The motor bay at the back of a driverless reach truck is closed by a 3 mm sheet cover, flush with a rear wall of 2,850 mm outside radius, and this part is what the cover is screwed to. From a datum on the floor under the wall's rearmost point, x to the right and z up, the cover spans x = -58 to 492 from z = 594 upward, with 6.6 mm holes at (19, 607), (227, 607), (435, 607), (478, 697) and (478, 880); the 8 mm rear wall below it ends at z = 592, the side wall's edge stands at x = 494, and a seat deck lies above z = 957. The cover weighs about 5 kg and comes off at every oil filter change, when hands must reach through; 200 are needed a year, for indoor use.

The frame has to hold five screws and otherwise stay out of the way. It is therefore an L: a 32 mm strip along the sill and a 34 mm upright at the right edge, with the screw holes near the middle of each. The rest, from x = -58 to 460 and above z = 624, is open for hands. Left square, the cut edges round that opening could cut those hands, so they are broken by 0.5 mm at 45 degrees on both faces before the frame is painted: 1.7 m of edge in all, done with a hand tool. The program draws them square and carries the instruction as a comment.

It is cut from 6 mm S235 sheet and rolled to the wall's curve. Its outer face lies 3 mm inside the wall's, so the 3 mm cover comes out flush. It still overlaps the 8 mm wall's top edge by 5 mm, which gives the weld a seat.

The holes are threaded M6 straight into the sheet. Six millimetres gives six turns, enough for a 5 kg cover, and saves loose nuts that nobody could hold from outside.

The part in CadQuery (millimetres):

```python
"""Cover frame."""

import math
import cadquery as cq

HALF = 635
BOW_R, CORNER_R = 2850, 170
CORNER_X = HALF - CORNER_R
SEAM = math.degrees(math.asin(CORNER_X / (BOW_R - CORNER_R)))  # where the bow meets a corner
SILL_Z = 592
WALL_T = 6
SEAT_DECK_Z = 965
SEAT_DECK_T = 8
COVER_T = 3
COVER_X = -58
COVER_SCREWS = [(19, 607), (227, 607), (435, 607), (478, 697), (478, 880)]


def bow(x):
    """The point of the rear bow at x."""
    return (x, BOW_R - math.sqrt(BOW_R**2 - x * x))


def on_bow(x, z, inset=0):
    """A place on the rear bow, its z pointing outward."""
    out = cq.Vector(x, bow(x)[1] - BOW_R, 0).normalized()
    return cq.Plane(origin=cq.Vector(*bow(x), z) - out * inset, xDir=(0, 0, 1), normal=out)


def bow_band(z, x0, x1, inset, t):
    """The section of a sheet rolled to the rear bow between x0 and x1."""
    near, far = (
        [on_bow(x, 0, i).origin.toTuple()[:2] for x in (x0, (x0 + x1) / 2, x1)]
        for i in (inset, inset + t)
    )
    return (
        cq.Workplane("XY", origin=(0, 0, z))
        .moveTo(*near[0])
        .threePointArc(near[1], near[2])
        .lineTo(*far[2])
        .threePointArc(far[1], far[0])
        .close()
    )


SEAM_X = BOW_R * math.sin(math.radians(SEAM))

frame = bow_band(SILL_Z, COVER_X, SEAM_X, COVER_T, WALL_T).extrude(SEAT_DECK_Z - SEAT_DECK_T - SILL_Z)

# the opening for hands: its edges, drawn square, are broken by 0.5 at 45 degrees on both faces before painting
frame = frame.cut(bow_band(SILL_Z + 32, COVER_X - 5, SEAM_X - 34, -5, 20).extrude(400))

for x, z in COVER_SCREWS:
    frame = frame.cut(cq.Workplane(on_bow(x, z)).circle(6 / 2).extrude(20, both=True))

result = frame
```
